Where a small servo's output shaft leaves the case, it needs a bearing. Measure down from the cover's outer face.

The cover has a 6.00 mm hole through a boss that ends 1.5 mm down. Stop ribs round the boss leave a clear circle of 6.8 mm below it. The brass shaft's journal is 3.96 mm. It widens to 4.8 mm at 0.2 mm above the datum. The gear's 5.0 mm hub comes up to 2.0 mm down.

The shaft swings 45° each way, at up to 600° a second. Steering loads press it sideways with up to 28 N. When someone pulls off the arm, the hub lifts against the bearing; allow 30 N. Dust and spray reach the outside, and nobody will oil it again. Play must stay small, and the yearly need of 100,000 has to be cheap.

A plain bush is enough: 28 N on a 4 mm bore, 1.8 mm long, is 3.9 MPa. Acetal runs on brass with only the first grease, doesn't rust, and costs little when moulded.

The body is 6.02 mm across, a 0.02 mm press in the cover. The press also closes the 4.00 mm bore slightly, so the journal's 0.04 mm of play comes down to about 0.025.

A flange, 6.6 mm across and 0.4 thick, sits under the boss. It stops the bush when it is pressed home from inside. It also passes a pull on the arm into the cover: 30 N shears it at 30 / (π × 6 × 0.4) = 4 MPa.

The bush is 1.9 mm long, flush with the cover outside and 0.1 mm clear of the gear's hub. The mould parts under the flange, so one half forms both seat and bore and they run true to each other. Chamfers lead in at the top.

The model, in build123d:

```python
"""Output bush. Captive on the shaft, and pressed into the top cover up to its flange, which takes a pull on the arm.

z = 0 is the flange's underside, 1.9 mm below the cover's outer face; Z points up, out of the case.
"""

from build123d import *

LEAD_IN = 0.2
SNUG_PRESS = 0.02
JOURNAL_D = 4
BUSH_D, BUSH_L, FLANGE_D, FLANGE_T = 6, 1.9, 6.6, 0.4  # pressed in, its bore closes to 0.025 of play


def turned(*points):
    """A half section through the Z axis, from (radius, height) points."""
    with BuildSketch(Plane.XZ) as section:
        with BuildLine():
            Polyline(*points, close=True)
        make_face()
    return section.sketch


bore, outer = JOURNAL_D / 2, (BUSH_D + SNUG_PRESS) / 2
with BuildPart() as bush:
    revolve(turned((bore, 0), (FLANGE_D / 2, 0), (FLANGE_D / 2, FLANGE_T), (outer, FLANGE_T), (outer, BUSH_L - LEAD_IN), (outer - LEAD_IN, BUSH_L), (bore + LEAD_IN / 2, BUSH_L), (bore, BUSH_L - LEAD_IN / 2)), Axis.Z)

result = bush.part
```
